The flow setting of a chemical valve is locked by a finger-turned ring under the knob. It pushes a brake ring, which cannot rotate, up into the knob.

- **Neck:** M22 x 1 left-hand thread, rising 10 mm from a shoulder 23 mm across. All heights are from this shoulder.
- **Brake ring:** flat underside, 22.3 to 27.5 mm across, at 6.5 mm when locked and 5.5 mm when free. Slackening must stop there.
- **Knob skirt:** begins at 3.5 mm, with a 28 mm bore. Fingers must reach the ring below it.
- **Room below:** 10 mm is free under the shoulder, around the 23 mm neck.
- **Effort:** clockwise locks; 0.3 N·m by hand must lift with at least 40 N.
- **Surroundings:** acid fumes, up to 40 °C; no contact with the liquid.
- **Quantity:** 10,000 a year.

A left-hand thread makes the ring rise when it is turned clockwise. At friction 0.2 the thread costs about 2.6 N·mm per newton of lift and the top face 2.5, so 0.3 N·m gives 300 / 5.1 = 59 N, above the 40 N asked.

Over 5.5 mm of thread, half counted in shear, that makes about 0.3 MPa (59 N / 190 mm²). Moulded PP is strong enough and stands the fumes; an unscrewing core forms the thread. As drawn, though, the ring is smooth and round all over, and nothing keeps it from turning with that core. Before the mould is made, the rim must get twelve grooves, 2 mm wide and 0.5 mm deep, that run 4 mm up from its lower edge and are open there. They leave at least 1.4 mm of wall and end below the knob's skirt.

The outside is 27.5 mm, which covers the brake ring's face and leaves 0.25 mm a side inside the knob's skirt. The ring is 7.5 mm high, so 4.5 mm shows below the skirt for the fingers when locked. That rim is smooth as drawn, so its grip must be tested, with the grooves in place.

Its lower end opens out to 23.3 mm and drops over the neck. The step inside stands 1 mm above the neck's shoulder when locked. It lands there after one turn of slackening and forms the stop.

CAD program (CadQuery, mm):

```python
"""Lock ring, in its locked place. The neck's shoulder, the brief's zero for heights, is at Z = 63.5 here."""

import cadquery as cq

NECK_D = 23
NECK_TOP = 63.5
NECK_THREAD = 22
LOCK_D, LOCK_Z = 27.5, 62.5
LOCK_TOP = 70
LOCK_TRAVEL = 1

step = NECK_TOP + LOCK_TRAVEL
ring = (
    cq.Workplane("XZ")
    .polyline([
        ((NECK_D + 0.4) / 2, LOCK_Z),
        ((LOCK_D - 0.2) / 2, LOCK_Z),
        (LOCK_D / 2, LOCK_TOP),
        (NECK_THREAD / 2, LOCK_TOP),
        (NECK_THREAD / 2, step),
        ((NECK_D + 0.3) / 2, step),
    ])
    .close()
    .revolve(360, (0, 0), (0, 1))
    .faces("<Z")
    .edges(cq.selectors.RadiusNthSelector(-1))
    .fillet(0.5)
)

result = ring
```
